The floor of a portable control box carries about 3 kg of electrical units through the shaking of a tracked machine, closes a 2 mm sheet shell of 321 × 271 mm inside, with 2 mm radii in its two bent corners and two square corners at the front, and has four 30 mm rubber feet stuck beneath it. From the box's outer corner, (x, y) in mm, the units take M4 screws at x 55 and 135 with y 126 and 258, at x 210 with y 130 and 254, at x 280 with y 178 and 252, and at x 225 with y 13 and 111; an M4 earth screw sits at (16, 95), and four 4.2 mm press-in posts for a circuit board at x 36 and 174 with y 22 and 106. The feet's centres lie at x 22 and 303 with y 22 and 253. The box weighs 23.5 kg and stands outdoors; 100 are needed a year.

All units are screwed down from above, so the threads should be in the floor itself. Loose nuts underneath would be out of reach once the box stands on its tray.

That sets the thickness. In 4 mm sheet an M4 thread has nearly six turns; in the shell's 2 mm it would have fewer than three, too little for units that shake. The same 4 mm keeps the plate stiff between the feet, which each carry about 58 N.

The blank is 321 × 271 mm of pickled hot-rolled S235, laser-cut flat and welded into the shell; cold-rolled DC01 normally ends at 3 mm, and mill scale would shed the paint and insulate the earth terminal. Its corners are rounded to 3 mm to clear the shell's bends; in the two square corners this leaves a gap of 1.2 mm, which the weld fills. The floor is painted with the shell against rust, but the threads, the post holes and the seat of the earth terminal are masked, since paint there would jam the screws and posts and break the earth connection. Eleven holes are tapped M4, ten for the units and one for earth. Four plain 4.2 mm holes take the board's posts, which must end flush beneath, as a foot covers most of the hole at (36, 22).

CAD program (CadQuery, mm):

```python
"""Box floor."""

import cadquery as cq

BOX_L = 325
BOX_W = 275
BOX_T = 2
FLOOR_T = 4
BOX_EARTH = (16, 95)
DEVICES = {"Inverter": ([(55, 192), (135, 192)], 68, 118, 130), "Power supply": ([(210, 192)], 50, 110, 100), "Contactor": ([(280, 215)], 45, 60, 85), "Braking resistor": ([(225, 62)], 40, 84, 25)}
BOARD_AT = (30, 16)
BOARD_HOLES = [(x, y) for x in (6, 144) for y in (6, 90)]

DEVICE_SCREWS = [(x, y + s * (length / 2 + 7)) for places, _, length, _ in DEVICES.values() for x, y in places for s in (-1, 1)]
BOARD_POSTS = [(BOARD_AT[0] + x, BOARD_AT[1] + y) for x, y in BOARD_HOLES]

result = (
    cq.Workplane("XY")
    .center(BOX_L / 2, BOX_W / 2)
    .rect(BOX_L - 2 * BOX_T, BOX_W - 2 * BOX_T)
    .extrude(FLOOR_T)
    .edges("|Z")
    .fillet(3)
    .faces(">Z")
    .workplane(origin=(0, 0, 0))
    .pushPoints(DEVICE_SCREWS + [BOX_EARTH])
    .hole(4)
    .pushPoints(BOARD_POSTS)
    .hole(4.2)
)
```
